Needed: a holder that carries a curing laser and tilts it, then stays where a hand leaves it. Twenty a year, two to a machine.

Datum: the level tilt pivot, 2 mm in diameter, at the face of the bracket that the holder turns against.
- The bracket is 2.5 mm thick, and the pivot screw clamps 7.5 mm in all. Its lock nut, 4 mm across flats, sits behind the bracket.
- On the holder's free side, the screw's head and 5 mm spring washer stand 1.9 mm high. The screw is fitted before the laser.
- The laser is a brass barrel, 12 mm in diameter and 22 mm long, 7 g with its driver. Its beam runs parallel to the bracket's face, level with the pivot.
- The barrel must not slip or turn. A failed laser may be replaced together with its holder.
- Squeeze on the pivot: about 50 N. Resin spatter is likely.

The clamped length leaves 5 mm for the lug. It is rounded at 3.75 mm radius round the pivot, which gives the friction face.

The barrel passes beside the pivot, so it has to clear the screw's head. I put its axis 13.5 mm from the bracket. The gap between lug and barrel is then 13.5 - 5 - 6 = 2.5 mm, and the brief's head and washer would take 1.9 mm of it.

The 0.6 mm left would let no driver in. Once the laser is bonded, such a head can't be held while the lock nut is undone, and the holder can't be changed. So the lug has two ribs beside the head, 1.4 mm high and 4.2 mm apart, that hold a hexagon-headed M2 screw (4 mm across flats, head 1.4 mm high). The barrel leaves this head 2.5 - 1.4 = 1.1 mm, too little for it to slip out of the ribs.

The 5 mm spring washer doesn't fit between the ribs. I therefore ask the pivot's designer for the hexagon-headed screw, 12 mm long, and for the washer to go under the nut. The holder then comes off with its screw in it.

The barrel is bonded, since laser and holder may be changed as one. That avoids a clamp screw. The bore is 12.2 mm for a 0.1 mm glue line, with a lead-in at each end. The ring round it is 16 mm across and 5 mm wide, joined to the lug by a 7.5 mm high arm.

PA12 powder printing suits twenty a year. The ring is printed flat so that its bore stays round.

The part in build123d (millimetres):

```python
"""Side ring. The origin is on the pivot's axis in the middle of the lug; the bracket's face is at y = 2.5, and the beam leaves toward -x."""

from build123d import *

GLUE_LINE = 0.1
LEAD_IN = 0.3
LINK_T = 2.5
PIVOT_HOLE = 2.2
STACK = 3 * LINK_T  # every pivot screw squeezes this thickness
LUG_T = 2 * LINK_T
RING_D, RING_W = 16, 5
SIDE_REACH, SIDE_OFFSET = 5.5, 11
LASER_D = 12
HEAD_AF, HEAD_T, HEAD_PLAY = 4, 1.4, 0.2  # the pivot screw's hexagon head, and its play between the ribs


def turned(outline):
    """A solid of revolution about z, from its (radius, height) corners."""
    with BuildPart() as solid:
        with BuildSketch(Plane.XZ):
            Polygon(*outline, align=None)
        revolve(axis=Axis.Z)
    return solid.part


def laser_collar():
    """The ring that a laser's barrel is bonded in, along x."""
    with BuildPart() as collar:
        Cylinder(RING_D / 2, RING_W, rotation=(0, 90, 0))
        chamfer(collar.edges().filter_by(GeomType.CIRCLE), LEAD_IN)
    return collar.part


def laser_seat():
    """The collar's bore, with a lead-in at each end."""
    r, half = LASER_D / 2 + GLUE_LINE, RING_W / 2
    return turned([(0, -half), (r + LEAD_IN, -half), (r, LEAD_IN - half), (r, half - LEAD_IN), (r + LEAD_IN, half), (0, half)]).rotate(Axis.Y, 90)


with BuildPart() as holder:
    with BuildSketch(Plane.XZ):
        Circle(STACK / 2)
        Rectangle(SIDE_REACH + RING_W / 2, STACK, align=(Align.MAX, Align.CENTER))
        Circle(PIVOT_HOLE / 2, mode=Mode.SUBTRACT)
    extrude(amount=LUG_T / 2, both=True)
    # Two ribs on the free side hold the screw's head, so that its nut is undone from behind the bracket
    with BuildSketch(Plane.XZ.offset(LUG_T / 2)):
        Circle(STACK / 2)
        Rectangle(SIDE_REACH, STACK, align=(Align.MAX, Align.CENTER))
        Rectangle(2 * STACK, HEAD_AF + HEAD_PLAY, mode=Mode.SUBTRACT)
    extrude(amount=HEAD_T)
    with Locations((-SIDE_REACH, 0, 0)):
        Box(RING_W, SIDE_OFFSET, STACK, align=(Align.CENTER, Align.MAX, Align.CENTER))
    with Locations((-SIDE_REACH, -SIDE_OFFSET, 0)):
        add(laser_collar())
        add(laser_seat(), mode=Mode.SUBTRACT)

result = holder.part
```
